Finger latch that keeps the lid of a test socket shut. Datum: chip centre, top of the base; y toward the operator, z up; mm.
- Pivot: a 1.2 pin fixed in the lid at y 8.7, z 3.3, across a bay 13.4 wide. Bay wall at y 6.8.
- Rest stop: lid faces at y 8.8, z 0 to 1.7, outside the bay.
- Catches on the base: both sides, x 7 to 9.5. Ledges face down at z −3.5, from y 7.4 to 8.5, with ramps above. The notch below goes in to y 7.4 and down to z −6.8.
- Between the catches, the base's front face stands at y 9.05 down to z −1.7.
- Two springs, 2.2 diameter, at x ±3.5, z 6.2, push outward with 2.6 N each and need a seat at y 9.1.
- Lid load: 5.3 N upward. Release by one finger, at most 15 N.
- Service from −40 to 150 °C; 20,000 a year.

One lever does the whole job: springs and finger act above the pin, hooks below it. It is moulded in PEI and pulled square to the finger face, so the hooks come free without slides. Two core pins meet in the 1.4 mm pivot bore.

The hooks reach in to y 7.7 and overlap the ledges by 0.8 mm. Their faces are square and lie 0.25 mm under the ledges with the lid pressed home, which leaves room to snap in. Rounded, chamfered tips steer them down the ramps.

The lid's load acts up to 1.0 mm inboard of the pin and tries to open the hooks with 5.3 N·mm. The springs, 2.9 mm above the pin, hold with 15 N·mm.

The back is sloped to meet the bay wall after 12° of swing; the hooks then clear the ledges by about 0.7 mm. The top edge reaches z 8.4. A finger just below it, 4.2 mm above the pin, needs about 8 N with friction of 0.4 under the hooks.

CAD program (FreeCAD, mm):

```python
"""Latch."""

import FreeCAD as App
import Part
from FreeCAD import Vector
from math import cos, radians, sin

WIDTH = 19
FRONT = 10.2
PLAY = 0.12
PIN_BORE = 1.4
BROW_Y = 9.05
CATCH_Z = -3.5
LID_WALL_Y = 6.8
EAR_X = 6.7
LATCH_PIN, LATCH_SWING, LATCH_TOP = (8.7, 3.3), 12, 8.4
HOOK_X, HOOK_Y, NOSE_Y, HOOK_TIP_Z, SHOULDER_Z, APRON_Z = 7.3, 8.8, 7.7, -4.85, 1.1, -1.3
HOOK_GAP = 0.25  # under the catch, with the lid pressed home
HOOK_LEAD = 0.4  # chamfer that steers each hook into its notch
SQUARE, SQUARE_Z = 1.2, 4.9
LATCH_SPRING = dict(wire=0.3, outer=2.2, active_coils=5, free_length=4.65, fitted_length=3.4)
LATCH_SEATS, LATCH_SEAT_Y = [(-3.5, 6.2), (3.5, 6.2)], 9.1


def across(x0, x1, *points):
    """A side profile, extruded from x0 to x1."""
    corners = [Vector(x0, y, z) for y, z in points]
    return Part.Face(Part.makePolygon(corners + corners[:1])).extrude(Vector(x1 - x0, 0, 0))


inner_y, apron_y, face_z = LID_WALL_Y + 2 * PLAY, BROW_Y + PLAY, CATCH_Z - HOOK_GAP
swing = radians(LATCH_SWING)
tail_y = LATCH_PIN[0] + (LID_WALL_Y - LATCH_PIN[0] + (LATCH_TOP - LATCH_PIN[1]) * sin(swing)) / cos(swing)
apron = [(apron_y, PLAY), (apron_y, APRON_Z), (FRONT, APRON_Z)]

body = across(-(EAR_X - PLAY), EAR_X - PLAY,
              (inner_y, 0.5), (HOOK_Y, PLAY), *apron, (FRONT, LATCH_TOP), (tail_y, LATCH_TOP),
              (inner_y, LATCH_PIN[1]))
top_front = [e for e in body.Edges
             if e.CenterOfMass.distanceToPoint(Vector(0, FRONT, LATCH_TOP)) < 0.01]
body = body.makeFillet(0.4, top_front)

bar = across(-WIDTH / 2, WIDTH / 2, (HOOK_Y, PLAY), *apron, (FRONT, SHOULDER_Z), (HOOK_Y, SHOULDER_Z))

hooks = []
for x in (HOOK_X, -WIDTH / 2):
    hook = across(x, x + WIDTH / 2 - HOOK_X,
                  (FRONT, SHOULDER_Z), (HOOK_Y, SHOULDER_Z), (HOOK_Y, face_z), (NOSE_Y, face_z),
                  (NOSE_Y, face_z - 0.35), (HOOK_Y - 0.2, HOOK_TIP_Z), (FRONT, HOOK_TIP_Z))
    tip = [e for e in hook.Edges
           if e.CenterOfMass.z < HOOK_TIP_Z + 0.01 and e.BoundBox.XLength > 1]
    hooks.append(hook.makeFillet(0.4, tip))

latch = body.multiFuse([bar] + hooks).removeSplitter()

cutters = []
for x in (-HOOK_X, HOOK_X):
    corners = [Vector(x + dx, 0, HOOK_TIP_Z + dz)
               for dx, dz in ((HOOK_LEAD, 0), (0, HOOK_LEAD), (-HOOK_LEAD, 0), (0, -HOOK_LEAD))]
    lead = Part.Face(Part.makePolygon(corners + corners[:1]))
    cutters.append(lead.extrude(Vector(0, FRONT, 0)))
cutters.append(Part.makeCylinder(PIN_BORE / 2, WIDTH, Vector(-WIDTH / 2, *LATCH_PIN), Vector(1, 0, 0)))
# square recess in the finger face
cutters.append(Part.makeBox(SQUARE, SQUARE, SQUARE,
                            Vector(-SQUARE / 2, FRONT - SQUARE / 2, SQUARE_Z - SQUARE / 2)))
for x, z in LATCH_SEATS:
    cutters.append(Part.makeCylinder(LATCH_SPRING["outer"] / 2 + 2 * PLAY, 3,
                                     Vector(x, LATCH_SEAT_Y, z), Vector(0, -1, 0)))

for cutter in cutters:
    latch = latch.cut(cutter)

result = latch.removeSplitter()
Part.show(result)
```
